Every mower that we sell carries its maker's name, serial number, year, mass, power and safety warnings where the operator stands to start it.

The place is the sloping lid of the electrics box, a flat painted steel panel. The free field is 300 mm wide and 158 mm high, between a meter and the lid's edge.

What it must do:
- stay readable for ten years of sun, rain, petrol splashes and wiping
- hold all the text at a size that can be read from a metre away
- leave the lid without extra holes, since the box keeps rain out
- have no corner that catches a sleeve or starts to lift

There is no load on it. 300 a year, each with its own number.

Ten years outdoors with petrol about rules out paper and most films. The plate is stainless steel 304 sheet, which doesn't rust if the surface is scratched and stays bright. Brass C260 doesn't rust in a scratch either, and a coat of lacquer delays its tarnishing, but sun, petrol and wiping wear the lacquer off before the ten years are up, so the text can't depend on it. Bare brass then turns dark brown, and black letters hardly show on it.

The plate is 244 x 100 mm. That gives room for large text and leaves a margin all round in the field. Since it carries no load, 0.5 mm is enough. Sheet this thin lies flat on the panel and can be held by adhesive over its whole back, so the lid needs no holes.

The corners are rounded to 4 mm, because a square corner is the first place to lift and catches on clothes. A laser cuts the outline with no tool, which suits 300 a year.

A blank plate carries neither the name, the number nor the warnings, and print on its surface wears off with wiping. The text is therefore engraved 0.1 mm deep, which leaves 0.4 mm of steel under it, and filled with a black enamel that withstands petrol. Capitals 5 mm high can be read from a metre, and at 8 mm a line the plate holds eleven lines. The text takes ten: four for the maker, the machine, its number and year, and its mass and power, and six for the warnings. The maker's name, the number and the year in the program are stand-ins, and each mower's own take their place when its plate is engraved.

CAD program (FreeCAD, mm):

```python
"""Data plate."""

import FreeCAD as App
import Part
from FreeCAD import Vector

PLATE_W = 244
PLATE_H = 100
PLATE_T = 0.5  # stainless steel 304
TEXT_H = 5
TEXT_DEPTH = 0.1  # filled with black enamel
STROKE_W = 0.6
LETTER_W = 3.2
LETTER_STEP = 4.4
LINE_STEP = 8
MAKER, NUMBER, YEAR = "MAKER NAME", "0000", "0000"  # stand-ins for each mower's own
LINES = [
    MAKER,
    "RADIO CONTROLLED SLOPE MOWER",
    f"NUMBER {NUMBER}   YEAR {YEAR}",
    "MASS 305 KG   POWER 16 KW",
    "WARNING",
    "READ THE MANUAL BEFORE STARTING",
    "BLADES THROW STONES   KEEP PEOPLE AWAY",
    "KEEP HANDS AND FEET FROM BLADES AND TRACKS",
    "STOP AND SWITCH OFF BEFORE FILLING OR REPAIR",
    "HOT SILENCER   WEAR EAR AND EYE PROTECTION",
]
LETTERS = {  # strokes between the keys of a number pad, with 7 8 9 at the top
    "A": "14863 46", "B": "17854 5631", "C": "9713", "D": "178621", "E": "9713 45", "F": "971 45", "G": "971365", "H": "71 93 46", "I": "82",
    "J": "9314", "K": "71 943", "L": "713", "M": "17593", "N": "1739", "O": "17931", "P": "17964", "Q": "17931 53", "R": "17964 53",
    "S": "974631", "T": "79 82", "U": "7139", "V": "729", "W": "71539", "X": "73 91", "Y": "759 52", "Z": "7913",
    "0": "17931", "1": "482", "2": "796413", "3": "7931 56", "4": "746 93", "5": "974631", "6": "971364", "7": "792", "8": "17931 46", "9": "647931",
}


def stroke(a, b):
    """A straight cut from a to b, half its width longer at both ends."""
    along = (b - a).normalize() * (STROKE_W / 2)
    across = Vector(-along.y, along.x, 0)
    corners = [a - along - across, b + along - across, b + along + across, a - along + across]
    face = Part.Face(Part.makePolygon(corners + corners[:1]))
    return face.extrude(Vector(0, 0, PLATE_T + TEXT_DEPTH))


def letter(strokes):
    """The cutter of one letter, centred on the number pad's 5."""
    w, h = (LETTER_W - STROKE_W) / 2, (TEXT_H - STROKE_W) / 2
    cuts = []
    for path in strokes.split():
        keys = [Vector(((int(k) - 1) % 3 - 1) * w, ((int(k) - 1) // 3 - 1) * h, PLATE_T - TEXT_DEPTH) for k in path]
        cuts += [stroke(a, b) for a, b in zip(keys, keys[1:])]
    if len(cuts) == 1:
        return cuts[0]
    return cuts[0].multiFuse(cuts[1:]).removeSplitter()


CUTTERS = {c: letter(strokes) for c, strokes in LETTERS.items()}
turn = App.Placement(Vector(0, 0, 0), App.Rotation(Vector(0, 0, 1), 180))
text = []  # turned to be read from behind the mower, as the plate's y runs down the lid
for n, line in enumerate(LINES):
    for k, c in enumerate(line):
        if c != " ":
            place = Vector((k - (len(line) - 1) / 2) * LETTER_STEP, ((len(LINES) - 1) / 2 - n) * LINE_STEP, 0)
            text.append(CUTTERS[c].transformed((turn * App.Placement(place, App.Rotation())).toMatrix()))

plate = Part.makeBox(PLATE_W, PLATE_H, PLATE_T, Vector(-PLATE_W / 2, -PLATE_H / 2, 0))
plate = plate.makeFillet(4, [e for e in plate.Edges if e.BoundBox.ZLength > PLATE_T / 2])

result = plate.cut(text)  # engraved text
Part.show(result)
```
